A roulette rotor turns on a fixed upright pin in the middle of a moulded plastic bowl. This is the pin.

Zero is the bowl's inner floor. Below it the bowl has a boss 15 mm across that reaches 14.5 mm down; nothing may come out underneath. Above it run two ball bearings, 8 x 16 x 5 mm, which stay in the rotor. Their lower faces are at 5 and 23 mm. Their inner rings are 10.6 mm across outside. The lower bearing carries all the weight; the upper one only steadies the rotor.

The rotor weighs about 130 g, and a hand resting on it adds 100 N straight down. The owner lifts it off for cleaning and must get it back on without fuss. Indoor air, an occasional drop of light oil. 5,000 a year.

Both bearings must slide on and off one straight journal, so this is a turned part. Free-cutting steel 11SMnPb30 suits an automatic lathe, and blackening with a little oil is enough protection indoors.

The journal is 7.97 mm for the 8 mm bores: loose enough to lift off, tight enough not to rattle. It ends at 29 mm, 1 mm above the upper bearing, and that last millimetre is chamfered to find the bore.

The shoulder at 5 mm sets the rotor's height. At 10 mm across it touches only the 10.6 mm inner ring. A hand's 100 N on the 28.6 mm² step is 3.5 MPa. There is no second shoulder, so the upper bearing floats and neither is preloaded.

The 10 mm root goes 12 mm below the floor, and the bowl is moulded round it. That leaves 2.5 mm of plastic underneath and needs no nut. But only the plastic's shrinkage would grip a smooth root, and that grip slackens with time: the pin could then turn, or pull out as the rotor is lifted off. So the root has a straight knurl of 0.8 mm pitch, from 2 to 8 mm below the floor, which keeps it from turning. Under the knurl, a groove 2 mm wide and 9 mm across keeps it from pulling out. The plastic in the groove holds down a step of 14.9 mm², where even a 100 N pull would be only 6.7 MPa.

The part in CadQuery (millimetres):

```python
"""Spindle."""

import cadquery as cq

BOWL_FLOOR = (84, -47)
RIB_H = 12
BEARING_W = 5
BEARING_ZS = (-42, -24)
SHOULDER_D, JOURNAL_D, SPINDLE_TIP = 10, 7.97, 1  # the inner rings slide on the journal
SEAT_Z = BEARING_ZS[0] - BOWL_FLOOR[1]
SPINDLE_TOP = BEARING_ZS[1] + BEARING_W + SPINDLE_TIP - BOWL_FLOOR[1]
GROOVE_D, GROOVE_Z = 9, (-10, -8)  # filled by the bowl's plastic, against pulling out
KNURL_TOP, KNURL_TEETH, KNURL_DEPTH = -2, 39, 0.3  # 0.8 mm pitch, against turning
KNURL_FOOT = sum(GROOVE_Z) / 2  # the knurl runs out into the groove

groove = (
    cq.Workplane("XY", origin=(0, 0, GROOVE_Z[0]))
    .circle(SHOULDER_D / 2 + 1)
    .circle(GROOVE_D / 2)
    .extrude(GROOVE_Z[1] - GROOVE_Z[0])
)

knurl = (
    cq.Workplane("XY", origin=(0, 0, KNURL_FOOT))
    .polarArray(SHOULDER_D / 2, 0, 360, KNURL_TEETH)
    .polygon(4, 2 * KNURL_DEPTH)  # squares with a corner toward the axis cut V grooves
    .extrude(KNURL_TOP - KNURL_FOOT)
)

result = (
    cq.Workplane("XY", origin=(0, 0, -RIB_H))
    .circle(SHOULDER_D / 2)
    .extrude(RIB_H + SEAT_Z)
    .faces(">Z")
    .workplane()
    .circle(JOURNAL_D / 2)
    .extrude(SPINDLE_TOP - SEAT_Z)
    .faces(">Z")
    .chamfer(SPINDLE_TIP)
    .cut(groove)
    .cut(knurl)
)
```
